Two facing jaws pick 50 kg sacks, 350 to 450 mm wide, off a pallet; design the blade of one. Its datum is the jaw's hinge axis, 190 mm from the gripper's middle plane. A 40 mm square steel beam, 240 mm long, lies centred on that axis and carries the blade below it. Two 8 mm lever plates also stand on the blade's root, 80 and 90 mm from the middle. Two 8 mm ribs will back the inner corner, 85 mm either side of the middle, for 80 mm down. The lower edge must reach nearly 300 mm below the axis and slide under the sack. The closing moment is 270 N m wide open and about 175 on a 400 mm sack. Every kilogram takes away lift. 400 a year.

On a 400 mm sack the edge presses with about 590 N. Across the upper row of holes, which leaves 180 mm of the 6 mm plate, that would be about 125 MPa without the ribs, and some 195 wide open. S355 bears both, so the ribs add stiffness and life.

The blade is one laser-cut plate with two bends. A flat root lies under the beam. The upper leg leans 22 degrees outward for 91 mm, to make room for the sack's belly. The lower leg leans 8 degrees back in for 192 mm, so its edge leads under the sack. The edge ends 295 mm below the axis.

The blade is 475 mm long at the bottom and narrows toward the root. Fourteen 55 mm holes save 1.6 kg. The upper row has four, spaced so that each rib stands on the solid strip between two. The edges are rounded by hand, as a laser-cut edge would slit paper.

CAD program (CadQuery, mm):

```python
"""Jaw."""

from math import cos, hypot, radians, sin

import cadquery as cq

BRACE_H = 40
JAW_L, JAW_TOP_L, JAW_ROOT_L, JAW_T, JAW_BEND_R = 475, 336, 226, 6, 10
JAW_ROOT, JAW_SHOULDER, JAW_UPPER, JAW_LOWER, JAW_OUT, JAW_IN = 14, 35, 91, 192, 22, 8  # legs and their leans
JAW_HOLE_D, JAW_PITCH, JAW_UPPER_ROW, JAW_LOWER_ROWS = 55, 85, 45, (45, 135)


def folded(corners, t, r, length):
    """Folded sheet along X, from its outside corners (y, z), thickness, inner bend radius and length."""
    normals = []
    for (y0, z0), (y1, z1) in zip(corners, corners[1:]):
        leg = hypot(y1 - y0, z1 - z0)
        normals.append(((z0 - z1) / leg, (y1 - y0) / leg))

    # inside corners lie on the mitre between neighbouring legs
    inside = []
    for (y, z), a, b in zip(corners, normals[:1] + normals, normals + normals[-1:]):
        k = t / (1 + a[0] * b[0] + a[1] * b[1])
        inside.append((y + k * (a[0] + b[0]), z + k * (a[1] + b[1])))

    sheet = (
        cq.Workplane("YZ", origin=(-length / 2, 0, 0))
        .polyline(corners + inside[::-1])
        .close()
        .extrude(length)
    )
    for outer, inner in zip(corners[1:-1], inside[1:-1]):
        sheet = sheet.edges(cq.selectors.NearestToPointSelector((0, *outer))).fillet(r + t)
        sheet = sheet.edges(cq.selectors.NearestToPointSelector((0, *inner))).fillet(r)
    return sheet


JAW_BEND = (-JAW_SHOULDER - JAW_UPPER * sin(radians(JAW_OUT)), -BRACE_H / 2 - JAW_UPPER * cos(radians(JAW_OUT)))
JAW_TIP = (JAW_BEND[0] + JAW_LOWER * sin(radians(JAW_IN)), JAW_BEND[1] - JAW_LOWER * cos(radians(JAW_IN)))
JAW_CORNERS = [(JAW_ROOT, -BRACE_H / 2), (-JAW_SHOULDER, -BRACE_H / 2), JAW_BEND, JAW_TIP]

upper = cq.Plane((0, *JAW_BEND), (1, 0, 0), (0, -cos(radians(JAW_OUT)), sin(radians(JAW_OUT))))
lower = cq.Plane((0, *JAW_BEND), (1, 0, 0), (0, -cos(radians(JAW_IN)), -sin(radians(JAW_IN))))
top, foot = JAW_UPPER - 12, 5  # the slanted edges run between the two bends

part = folded(JAW_CORNERS, JAW_T, JAW_BEND_R, JAW_L)
part = part.faces("<Z").edges("not |X").fillet(4)

notches = (
    cq.Workplane(upper)
    .polyline([
        (JAW_L / 2, foot),
        (JAW_L / 2, 2 * JAW_UPPER),
        (JAW_ROOT_L / 2, 2 * JAW_UPPER),
        (JAW_ROOT_L / 2, top),
        (JAW_TOP_L / 2, top),
    ])
    .close()
    .extrude(-JAW_UPPER)
    .mirror("YZ", union=True)
)
upper_holes = (
    cq.Workplane(upper)
    .center(0, JAW_UPPER_ROW)
    .rarray(JAW_PITCH, 1, 4, 1)
    .circle(JAW_HOLE_D / 2)
    .extrude(-JAW_UPPER)
)
lower_holes = (
    cq.Workplane(lower)
    .pushPoints([(i * JAW_PITCH, -row) for row in JAW_LOWER_ROWS for i in range(-2, 3)])
    .circle(JAW_HOLE_D / 2)
    .extrude(-JAW_T)
)

result = part.cut(notches).cut(upper_holes).cut(lower_holes)
```
